The camera head of a robot sits like a cap on a mast tube, 65 mm outside and 59 inside. Water that creeps up between cap and tube must not get over the tube's end, because cables run down inside. The cap's socket is 65.2 mm wide. Its floor stands 3.3 mm above the tube's end and has a 54 mm opening for the cables. Radial screws set the cap's height, and the tube's end is only sawn, so the gap may vary by 0.5 mm. Forty are needed each year.

A sawn end calls for a thick, soft seal. Closed-cell foam 5 mm thick is squeezed by 34% in the nominal gap of 3.3 mm. If the gap is 0.5 mm larger it is still squeezed by 24%, and if it is 0.5 mm smaller by 44%. A thin gasket would lose contact over that range.

The ring is 65 mm outside, so the socket centres it, and 54 mm inside, level with the opening in the socket's floor. This covers the tube's 3 mm wall and leaves 2.5 mm of foam inside it, so a ring that lies a little off centre still seals. It is cut by laser from sheet.

CAD program (OpenSCAD, mm):

```openscad
// Mast gasket.

$fn = 96;

THICK_GASKET_T = 5;
MAST_D = 65;
BORE_D = 54;
eps = 0.01;

difference() {
    cylinder(d = MAST_D, h = THICK_GASKET_T);
    translate([0, 0, -eps])
        cylinder(d = BORE_D, h = THICK_GASKET_T + 2 * eps);
}
```
